This wheel takes the drive from a servo's motor and passes it to a pinion fixed in its centre. Its space is very flat.

- Datum: z = 0 is 0.2 mm above the deck beneath it. A steel thrust face of Ø7 on the same axis reaches −0.05.
- Another wheel turns above part of it, from z = 1.3.
- It is slid in sideways through a slot 16.4 mm wide.
- Motor pinion: 9 teeth, module 0.3, 20°, shift 0.33, tooth face from z = −0.2 to 1.2, at 9.1 mm centres. The ratio is 51 to 9.
- Centre pinion: 12 teeth, module 0.3, shift 0.5. Its end can be turned down and fastened as needed, but must not stand below z = 0.
- 0.155 N·m at stall, reversing; 4,670 rpm; greased.
- 3,000 a year.

The tooth force is only 0.027 / 0.00137 = 20 N, so the wheel can be thin. At 1.0 mm it stays 0.3 below the wheel above, and the motor pinion overlaps it on both sides. With 51 teeth of module 0.3 its tip is Ø15.9, which leaves 0.25 mm at each side of the slot.

The centre hole has the pinion's own tooth form, cut off at Ø3.9 and 0.01 mm tight. Twelve teeth carry the torque, which a round press fit over so short a length would do less surely.

A recess of Ø4.1, 0.3 deep, takes the pinion's staked end flush, so the wheel runs flat on the greased thrust face when its 0.05 mm of float is taken up.

It runs against a hardened pinion and is therefore 16MnCr5 too: turned, broached, hobbed and case-hardened. Grinding afterwards takes out the warp of so thin a disc.

CAD program (FreeCAD, mm):

```python
"""First wheel."""

import math
import FreeCAD as App
import Part
from FreeCAD import Vector


class Gear:
    def __init__(self, module, teeth, shift=0.0, backlash=0.02, topped=0.0):
        self.module = module
        self.teeth = teeth
        self.shift = shift
        self.backlash = backlash
        self.topped = topped

    @property
    def tip_d(self):
        return self.module * (self.teeth + 2 + 2 * self.shift) - self.topped

    @property
    def root_d(self):
        return self.module * (self.teeth - 2.5 + 2 * self.shift)


class Pinion:
    """At one end its teeth are turned down to a spigot, as long as its wheel's web is thick."""

    def __init__(self, gear, spigot_d, web):
        self.gear = gear
        self.spigot_d = spigot_d
        self.web = web


PRESSURE_ANGLE = 20
TOPPING = 0.05
FIRST_WHEEL = Gear(0.3, 51)
FIRST_PINION = Gear(0.3, 12, 0.5, topped=TOPPING)
FIRST_FACE = 1.0
PRESS = 0.01
FIRST = Pinion(FIRST_PINION, 3.9, FIRST_FACE)
STAKE_H = 0.3
STAKE_PLAY = 0.1


def polar(r, degrees):
    return Vector(r * math.cos(math.radians(degrees)), r * math.sin(math.radians(degrees)), 0)


def teeth_outline(gear, smaller=0.0):
    """Involute teeth, one centred on +x; smaller comes off the diameters and the tooth thickness."""
    alpha = math.radians(PRESSURE_ANGLE)
    base_r = gear.module * gear.teeth / 2 * math.cos(alpha)
    root_r, tip_r = (gear.root_d - smaller) / 2, (gear.tip_d - smaller) / 2
    thickness = math.pi / 2 + 2 * gear.shift * math.tan(alpha) - (gear.backlash + smaller) / gear.module

    def half_angle(r):
        roll = math.acos(min(1.0, base_r / r))
        return math.degrees(thickness / gear.teeth + math.tan(alpha) - alpha - math.tan(roll) + roll)

    foot_r, pitch = max(base_r, root_r), 360 / gear.teeth
    flank = [foot_r, (2 * foot_r + tip_r) / 3, tip_r]

    def at(r, side, tooth):
        return polar(r, tooth * pitch + side * half_angle(r))

    edges = []
    for k in range(gear.teeth):
        if root_r < foot_r:
            edges.append(Part.LineSegment(at(root_r, -1, k), at(foot_r, -1, k)).toShape())
        edges.append(Part.Arc(*[at(r, -1, k) for r in flank]).toShape())
        edges.append(Part.Arc(at(tip_r, -1, k), polar(tip_r, k * pitch), at(tip_r, 1, k)).toShape())
        edges.append(Part.Arc(*[at(r, 1, k) for r in reversed(flank)]).toShape())
        if root_r < foot_r:
            edges.append(Part.LineSegment(at(foot_r, 1, k), at(root_r, 1, k)).toShape())
        edges.append(Part.Arc(at(root_r, 1, k), polar(root_r, (k + 0.5) * pitch), at(root_r, -1, k + 1)).toShape())
    return Part.Face(Part.Wire(edges))


def toothed_hole(pinion):
    """The hole in a wheel that its pinion's spigot is pressed through."""
    teeth = teeth_outline(pinion.gear, PRESS)
    circle = Part.makeCircle((pinion.spigot_d - PRESS) / 2)
    # The circle starts in a gap, so that no tooth is split
    circle.rotate(Vector(0, 0, 0), Vector(0, 0, 1), 180 / pinion.gear.teeth)
    return teeth.common(Part.Face(Part.Wire([circle])))


gear = FIRST_WHEEL
pinion = FIRST

part = teeth_outline(gear).extrude(Vector(0, 0, pinion.web))
part = part.cut(toothed_hole(pinion).extrude(Vector(0, 0, pinion.web)))
part = part.cut(Part.makeCylinder(pinion.spigot_d / 2 + STAKE_PLAY, STAKE_H))

result = part
Part.show(result)
```
